A crawler's track roller turns on a fixed shaft between two welded fork plates. The plates stand nominally 170 mm apart, but welding moves them; the shaft is 168 mm long and ends in flat collars 44 mm across, with a 1 mm chamfer round the end face. An M12 screw through each plate pulls plate and collar together with about 50 kN. Something must fill the gap at each end so that the screws do not bend the fork, and a fitter must be able to hold it in place in the 20 mm between roller and plate. It lives in mud and water and does not move. 400 a year are needed.

The gap is 170 - 168 = 2 mm, so each end gets a 1 mm disc, and a fork that welding has pulled can take a different thickness from the same drawing. The disc is 44 mm across, like the collar, with a 13.5 mm hole for the screw. The collar's chamfer leaves it a face 42 mm across, so 1,242 mm² are under 50 kN, or 40 MPa, which sheet steel carries easily.

A tab 16 mm wide reaches 43 mm from the centre, 21 mm past the collar, so the fitter can hold the shim while the screw finds its hole.

It is laser-cut from stainless 304 sheet. Stainless needs no paint, which would add thickness and creep under the clamped faces. The outline is flat, with no bend or second operation.

The model, in build123d:

```python
"""Roller shim. It takes up the play of a roller's shaft in its welded fork"""

from build123d import *

CLEAR = {4: 4.5, 5: 5.5, 6: 6.6, 8: 9, 10: 11, 12: 13.5, 16: 17.5, 20: 22}
ROLLER_SHIM = 1


def holes(d, spots):
    with Locations(*spots):
        Circle(d / 2, mode=Mode.SUBTRACT)


def link(a, b, width, mode=Mode.ADD):
    """A bar with round ends about the points a and b, in the open sketch."""
    SlotCenterPoint(((a[0] + b[0]) / 2, (a[1] + b[1]) / 2), b, width, mode=mode)


with BuildPart() as shim:
    with BuildSketch():
        Circle(22)
        link((0, 0), (35, 0), 16)  # tab to hold it by
        holes(CLEAR[12], [(0, 0)])
    extrude(amount=ROLLER_SHIM)

result = shim.part
```
